A belt tensioner's arm swings on this part, which also carries the fixing bolt's 20 kN past the arm to the base. Heights are from the engine's face. The aluminium base has a 13 mm bore, its upper edge broken by 0.3 mm, with a flat top at 18 mm, and an 18 mm counterbore, 3 mm deep, at the engine. The arm's PTFE-lined bushing, 22 mm in bore, spans 19.3 to 49.3 mm. Above it lies a thrust washer, its working face at 57.5 mm inside a 30.4 mm rim; a spring pushes arm and washer up against this part with about 250 N. The M10 bolt is 80 mm long with a 22.5 mm flange under its head, and needs about 19 mm of thread in the engine. The unit must stay together before it is mounted, and resist salt. Yearly need: 100,000.

One piece has to be journal, retainer and spacer, so it is a flanged steel tube, cold headed and pierced in C10C.

The shoulder stands on the base at 18 mm and passes the clamp there: 20,000 N on 213 mm² is 94 MPa on the aluminium. The bore is 10.5 mm for the bolt.

The journal is ground to 21.95 mm and gains 0.02 mm from hard nickel, which gives the lining a smooth, rustproof track. A 1 mm lead-in helps it into the bushing. Journal and 13.02 mm seat are ground in one plunge, so they share an axis.

The flange is 29.5 mm across and 2.5 mm thick. A 24 mm crown, 1 mm high, gives the bolt's head its own seat.

Soft steel lets the 1.26 mm tail wall roll out to 16 mm behind the base. It ends 1.8 mm short of the engine, so it carries no clamp load. The hard nickel cracks as the tail rolls out, and bares steel to the salt, so the rolled tail is coated with anti-rust wax before the unit ships. The wax is kept off the base's mounting face, and off the bolt's thread, where it would let the same torque clamp harder than 20 kN.

The part in CadQuery (millimetres):

```python
"""Pivot tube. Its flange retains the arm; its shoulder carries the mounting bolt's clamp force to the base.

Z points away from the engine, whose face is at z = -60.
"""

import cadquery as cq

FACE = 60  # from the engine to the arm's face
FILLET = 1
CHAMFER = 0.5
EDGE_BREAK = 0.3
BOLT_HOLE = 10.5
SEAT_H = 18
SEAT_D = 13
STAKE_ROOM = 3
FLANGE_D = 29.5
FLANGE_T = 2.5
CROWN_D = 24
CROWN_H = 1
JOURNAL_D, SEAT_GRIP = 21.95, 0.02  # before plating, which adds 0.02 to each
JOURNAL_LEAD, STAKE_D, STAKE_T = 1, 16, 1.2

seat, shoulder, tail = (SEAT_D + SEAT_GRIP) / 2, SEAT_H - FACE, STAKE_ROOM - FACE
tube = (
    cq.Workplane("XZ")
    .polyline([
        (0, tail), (seat, tail), (seat, shoulder), (JOURNAL_D / 2 - EDGE_BREAK, shoulder),
        (JOURNAL_D / 2, shoulder + JOURNAL_LEAD), (JOURNAL_D / 2, -FLANGE_T), (FLANGE_D / 2, -FLANGE_T),
        (FLANGE_D / 2, 0), (FLANGE_D / 2 - CHAMFER, CHAMFER), (CROWN_D / 2, CROWN_H), (0, CROWN_H),
    ])
    .close()
    .revolve(360, (0, 0, 0), (0, 1, 0))
    .faces(">Z").workplane(origin=(0, 0, CROWN_H))
    .cskHole(BOLT_HOLE, BOLT_HOLE + 2 * CHAMFER, 90)
)

# The tail as it is rolled over behind the base; it is then waxed, as rolling cracks its nickel
stake = (
    cq.Workplane("XY", origin=(0, 0, tail))
    .circle(STAKE_D / 2).circle(BOLT_HOLE / 2)
    .extrude(-STAKE_T)
    .faces("<Z").edges(cq.selectors.RadiusNthSelector(0)).fillet(FILLET)
    .faces("<Z").edges(cq.selectors.RadiusNthSelector(-1)).fillet(CHAMFER)
)

result = tube.union(stake)
```
